One finger turns this control through 270 degrees on the back of a toy radio, for volume and power, on a potentiometer well inside. Measured inward from the back's outer face, the 4.5 mm shaft ends 25.4 mm deep, with two flats 3.2 mm apart over its last 2.8 mm and an M2 thread 4 mm deep in its end; the case has an 8.8 mm hole round the same axis, and the nearest other control starts 22 mm from it. When the toy lies on its back it rests on this control and on heels 2.2 mm proud, 108 mm lower, and a button 3 mm proud, 20 to 40 mm lower, must stay clear; pushes reach 50 N, and 100,000 are made yearly.

Resting height decides the rim: at 6 mm proud, the line to the heels passes clear over the button. The wheel is 22 mm across, half the room there is, with 24 grooves round its free edge.

An 8 mm stem runs down through the case with 0.4 mm of clearance all round. Its end fits the shaft's two flats over 1.7 mm, beyond a 0.8 mm lead-in. A screw at the bottom of a 4.6 mm well clamps a 1.3 mm web against the shaft's end, so the wheel does not rely on a push fit, and it goes on after the case is closed.

The rim stands 0.6 mm off the back. A hard push that bends the board inside sets the rim down on the case; whether that spares the potentiometer at 50 N is to be tested.

ABS is stiff enough for the long stem and moulds it in one piece. The well keeps the stem hollow, so it does not sink.

CAD program (CadQuery, mm):

```python
"""Volume wheel. A ribbed wheel whose stem sits on the two flats of the potentiometer's shaft, screwed against its end.
z runs outward along the shaft, with the back's outer face at z = 22; names that end in _Y are heights on z.
A hard push sets its rim down on the back."""

import cadquery as cq

BACK_Y = 22
WHEEL_D = 22
WHEEL_PROUD = 6
WHEEL_GAP = 0.6
WHEEL_GRIPS = 24
WHEEL_STEM_D, WHEEL_WELL_D, WHEEL_WALL = 8, 4.6, 1.5
SHAFT_D = 4.5
SHAFT_AF = 3.2
HUB_SEAT_Y = -6.2
SHAFT_END_Y = -3.4
WHEEL_WEB_Y = -2.1


def shaft(base, height, play=0):
    section = cq.Workplane("XY", origin=(0, 0, base))
    flats = section.rect(SHAFT_AF + 2 * play, 2 * SHAFT_D).extrude(height)
    return section.circle(SHAFT_D / 2 + play).extrude(height).intersect(flats)


r, rim, top, hub = WHEEL_D / 2, BACK_Y + WHEEL_GAP, BACK_Y + WHEEL_PROUD, HUB_SEAT_Y + 0.3
roof, stem, well = top - WHEEL_WALL, WHEEL_STEM_D / 2, WHEEL_WELL_D / 2

wheel = (
    cq.Workplane("XZ")
    .polyline([(1.1, hub), (stem - 0.7, hub), (stem - 0.3, hub + 0.6), (stem, roof), (r - 2, roof), (r - 1.9, rim), (r, rim), (r - 0.1, top - 0.6), (r - 0.7, top),
               (well + 0.3, top), (well, WHEEL_WEB_Y), (1.1, WHEEL_WEB_Y)])
    .close()
    .revolve(360, (0, 0, 0), (0, 1, 0))
)
wheel = wheel.cut(shaft(hub, SHAFT_END_Y - hub, 0.08))

lead_in = cq.Workplane("XY", origin=(0, 0, hub)).circle(SHAFT_D / 2 + 0.4).extrude(0.8, taper=45)
wheel = wheel.cut(lead_in)

grip = cq.Solid.makeCone(0.8, 0.9, top - rim)
grips = (
    cq.Workplane("XY", origin=(0, 0, rim))
    .polarArray(r + 0.2, 180 / WHEEL_GRIPS, 360, WHEEL_GRIPS)
    .eachpoint(lambda loc: grip.moved(loc), True)
)
wheel = wheel.cut(grips)

result = wheel
```
